Controls and charging socket of a toy robot sit behind this panel in its skirt. Millimetres; x across, z up from the table, y forward from the skirt's axis.
- Skirt: cone of radius 64 at z 2.5, narrowing 1°, wall 1.4. Opening 31.3 × 29.3, corners 5.15, centred at z 19.
- Skirt bosses for 2.2 mm screws from below at (±20.5, −54.3), ending at z 31.
- Chassis ribs behind the panel at x ±16.7, 1 mm thick, up to z 19, their outer ends at y −58.5.
- Circuit board 31 × 27, outer face at y −49, screw holes at x ±12.3, z 10.
- On the board: switch knob 7.2 × 4.2 at z 22.4, travel 4, its flange's front at y −59.6; Micro-B socket 8 × 3 at z 9.8, mouth at y −54; 3 mm lamp at z 16.3; reset button at x 8.2, z 14.8.
- Cable plug bodies up to 10.6 × 7 must enter.
- Reset must not be pressed by accident.
- 40,000 a year.

The panel has to close a curved opening and carry a board at the right depth, so its face follows the skirt's cone. A 1.1 mm flange behind the skirt's wall stops it from being pushed out. The chassis ribs, about 0.25 mm behind the flange's sides, stop its lower part from being pushed in with the plug. I mould it in ABS, drawn along y, with every recess and hole in that direction.

The socket's mouth lies almost 10 mm inside the skirt, so the plug's body has to follow it in. A well of 13 × 7.5 mm, with its floor at y −54.5, does that. The switch needs only a shallow recess, 21 × 7.8 mm, with a slot of 11.8 × 4.6 for the knob's travel.

The reset hole is 1.1 mm across, too small for a finger, and a small tube behind it leads a pin to the button. Two posts reach back to the board and take its screws. Two forked lugs slide under the skirt's bosses; their open slots allow for play in y.

CAD program (FreeCAD, mm):

```python
"""Rear panel."""

import math
import FreeCAD as App
import Part
from FreeCAD import Vector

WALL, THIN = 1.4, 1.1  # shells; ribs and inner pieces
GAP = 0.2
DRAFT, RIB_DRAFT = 1, 0.6
FAR = 150  # a cut of this size goes through everything
SMALL = {"length": 6.5, "pilot": 1.7, "clear": 2.5, "boss": 4.6}
SKIRT_R = 64
SKIRT_Z = 2.5
SKIRT_TOP = 40
BODY_R = 53.7
PANEL_W, PANEL_H, PANEL_Z, PANEL_CORNER = 31, 29, 19, 5
PANEL_SCREW, PANEL_SEAT = (20.5, -54.3), 31  # its place is (x, y)
SWITCH_Z, SWITCH_RECESS, SWITCH_FLOOR, SWITCH_TRAVEL = 22.4, (21, 7.8), -61, 4
KNOB_W, KNOB_H = 7.2, 4.2
USB_Z, USB_RECESS, USB_LIP = 9.8, (13, 7.5), 0.3  # a well for the overmould of a Micro-B plug, 10.6 x 7
USB_FLOOR = -54.5
USB_SHELL = (8, 3)
LAMP, LAMP_D, PINHOLE = (0, 16.3), 3, (8.2, 14.8)
REAR_Y = -49
REAR_BOARD_SCREW = (12.3, 10)


def slope(angle):
    return math.tan(math.radians(angle))


def both(*places):
    """Each place on the left and on the right."""
    return [(side * x, y) for x, y in places for side in (-1, 1)]


def skirt_r(z):
    return SKIRT_R - (z - SKIRT_Z) * slope(DRAFT)


def within_skirt(less):
    """All that lies inside the skirt's outer face, less a distance."""
    return Part.makeCone(skirt_r(0) - less, skirt_r(SKIRT_TOP) - less, SKIRT_TOP)


def boss(places, root, tip, d, draft=RIB_DRAFT):
    """Round bosses along y that narrow from root to tip, where they are d across."""
    way = Vector(0, math.copysign(1, tip - root), 0)
    length = abs(tip - root)
    solids = []
    for x, z in places:
        if draft:
            solids.append(Part.makeCone(d / 2 + length * slope(draft), d / 2, length, Vector(x, root, z), way))
        else:
            solids.append(Part.makeCylinder(d / 2, length, Vector(x, root, z), way))
    return solids


def bore(places, mouth, floor, d, draft=0):
    """Round holes, d across at their floor."""
    return boss(places, mouth, floor, d, draft)


def pilot(places, mouth, floor, screw):
    """Pilot holes with a lead-in, drafted about the middle of the thread."""
    d = screw["pilot"] - (2 * abs(floor - mouth) - screw["length"]) * slope(RIB_DRAFT)
    lead_in = mouth + math.copysign(0.3, floor - mouth)
    return bore(places, mouth, floor, d, RIB_DRAFT) + bore(places, mouth, lead_in, screw["pilot"], 45)


def outline(place, at, w, h, axis, corner):
    """A rectangle square to an axis. Places are (x, z) for y and (x, y) for z."""
    def point(u, v):
        u, v = place[0] + u, place[1] + v
        return Vector(u, at, v) if axis == "y" else Vector(u, v, at)

    x, y = w / 2, h / 2
    if not corner:
        return Part.makePolygon([point(-x, -y), point(x, -y), point(x, y), point(-x, y), point(-x, -y)])
    a, b = x - corner, y - corner
    c = corner * math.sqrt(0.5)
    curves = [
        Part.LineSegment(point(-a, -y), point(a, -y)),
        Part.Arc(point(a, -y), point(a + c, -b - c), point(x, -b)),
        Part.LineSegment(point(x, -b), point(x, b)),
        Part.Arc(point(x, b), point(a + c, b + c), point(a, y)),
        Part.LineSegment(point(a, y), point(-a, y)),
        Part.Arc(point(-a, y), point(-a - c, b + c), point(-x, b)),
        Part.LineSegment(point(-x, b), point(-x, -b)),
        Part.Arc(point(-x, -b), point(-a - c, -b - c), point(-a, -y)),
    ]
    return Part.Wire([curve.toShape() for curve in curves])


def rib(places, root, tip, size, axis="y", corner=0, draft=RIB_DRAFT):
    """Ribs or blocks that narrow from root to tip, where they have the size given."""
    solids = []
    for place in places:
        ends = []
        for at, grow in ((root, abs(tip - root) * slope(draft)), (tip, 0)):
            radius = corner + grow if corner else 0
            ends.append(outline(place, at, size[0] + 2 * grow, size[1] + 2 * grow, axis, radius))
        solids.append(Part.makeLoft(ends, True, True))
    return solids


def pocket(places, mouth, floor, size, axis="y", corner=0, draft=0):
    return rib(places, mouth, floor, size, axis, corner, draft)


def make_rear_panel():
    panel = within_skirt(0)
    panel = panel.common(rib([(0, PANEL_Z)], -FAR, -BODY_R, (PANEL_W, PANEL_H), "y", PANEL_CORNER, draft=0)[0])
    panel = panel.cut(within_skirt(WALL + 0.1))

    # the flange behind the skirt's wall
    frame = rib([(0, PANEL_Z + 0.7)], -FAR, -BODY_R + 5, (PANEL_W + 4.4, PANEL_H + 1.4), "y", 1.5, draft=0)[0]
    ears = rib([(0, PANEL_SEAT - 3.6)], -FAR, -BODY_R + 5, (2 * PANEL_SCREW[0] + 7.4, 7), "y", 0.4, draft=0)[0]
    flange = within_skirt(WALL + 0.1).cut(within_skirt(WALL + 0.1 + THIN))
    flange = flange.common(frame.fuse(ears).removeSplitter())
    flange = flange.cut(pocket([(0, PANEL_Z - 5)], -FAR, 0, (PANEL_W - 2.4, PANEL_H + 7.6), "y", PANEL_CORNER - 1))
    panel = panel.fuse(flange).removeSplitter()

    # forked lugs for the screws into the skirt
    x, y = PANEL_SCREW
    lugs = Part.makeCompound(rib(both((x - 0.3, PANEL_SEAT - WALL / 2)), -SKIRT_R, y + 2.6, (7, WALL - 0.06), "y"))
    lugs = lugs.cut(pocket(both((x, y + 2)), PANEL_SEAT, PANEL_SEAT - WALL, (SMALL["clear"], SMALL["clear"] + 4), "z", 1.2))
    lugs = lugs.common(within_skirt(WALL + 0.5))
    panel = panel.fuse(lugs).removeSplitter()

    blocks = []
    for z, (w, h), floor in ((SWITCH_Z, SWITCH_RECESS, SWITCH_FLOOR), (USB_Z, USB_RECESS, USB_FLOOR)):
        blocks += rib([(0, z)], -SKIRT_R, floor + 1.2, (w + 2 * WALL, h + 2 * WALL), "y", 2)
    blocks += boss(both(REAR_BOARD_SCREW), -SKIRT_R, REAR_Y, SMALL["boss"] - GAP)
    blocks += boss([PINHOLE], -SKIRT_R, REAR_Y - 3, 3.8)  # leads a pin to the reset button
    blocks += boss(both((REAR_BOARD_SCREW[0] + 1, SWITCH_Z + 1)), -SKIRT_R, REAR_Y, 2)
    inner = blocks[0].multiFuse(blocks[1:]).removeSplitter()
    inner = inner.common(within_skirt(WALL / 2))
    panel = panel.fuse(inner).removeSplitter()

    panel = panel.cut(pocket([(0, SWITCH_Z)], -SKIRT_R - 1, SWITCH_FLOOR, SWITCH_RECESS, "y", 0.6, DRAFT))
    panel = panel.cut(pocket([(0, USB_Z)], -SKIRT_R - 1, USB_FLOOR, USB_RECESS, "y", 1.2, RIB_DRAFT))
    # the lip of the USB well, the lowest wire of the outer face
    outer = min([f for f in panel.Faces if isinstance(f.Surface, Part.Cone)], key=lambda f: f.CenterOfMass.y)
    lip = min(outer.Wires, key=lambda w: w.CenterOfMass.z)
    panel = panel.makeFillet(USB_LIP, lip.Edges)

    shell = (USB_SHELL[0] + 0.9, USB_SHELL[1] + 0.9)
    panel = panel.cut(pocket([(0, SWITCH_Z)], -SKIRT_R, REAR_Y, (KNOB_W + SWITCH_TRAVEL + 0.6, KNOB_H + 2 * GAP), "y", 0.4))
    panel = panel.cut(pocket([(0, USB_Z)], -SKIRT_R, REAR_Y, shell, "y", 0.6))
    panel = panel.cut(pocket([(0, USB_Z)], USB_FLOOR + 1.2, USB_FLOOR + 0.8, shell, "y", 0.6, 45))
    panel = panel.cut(bore([LAMP], REAR_Y, -SKIRT_R - 1, LAMP_D + 0.1, DRAFT))
    panel = panel.cut(bore([PINHOLE], -SKIRT_R - 1, REAR_Y, 1.1))
    panel = panel.cut(bore([PINHOLE], REAR_Y, SWITCH_FLOOR - 0.6, 1.6, RIB_DRAFT))
    panel = panel.cut(pilot(both(REAR_BOARD_SCREW), REAR_Y, SWITCH_FLOOR + 1, SMALL))
    return panel


result = make_rear_panel()
Part.show(result)
```
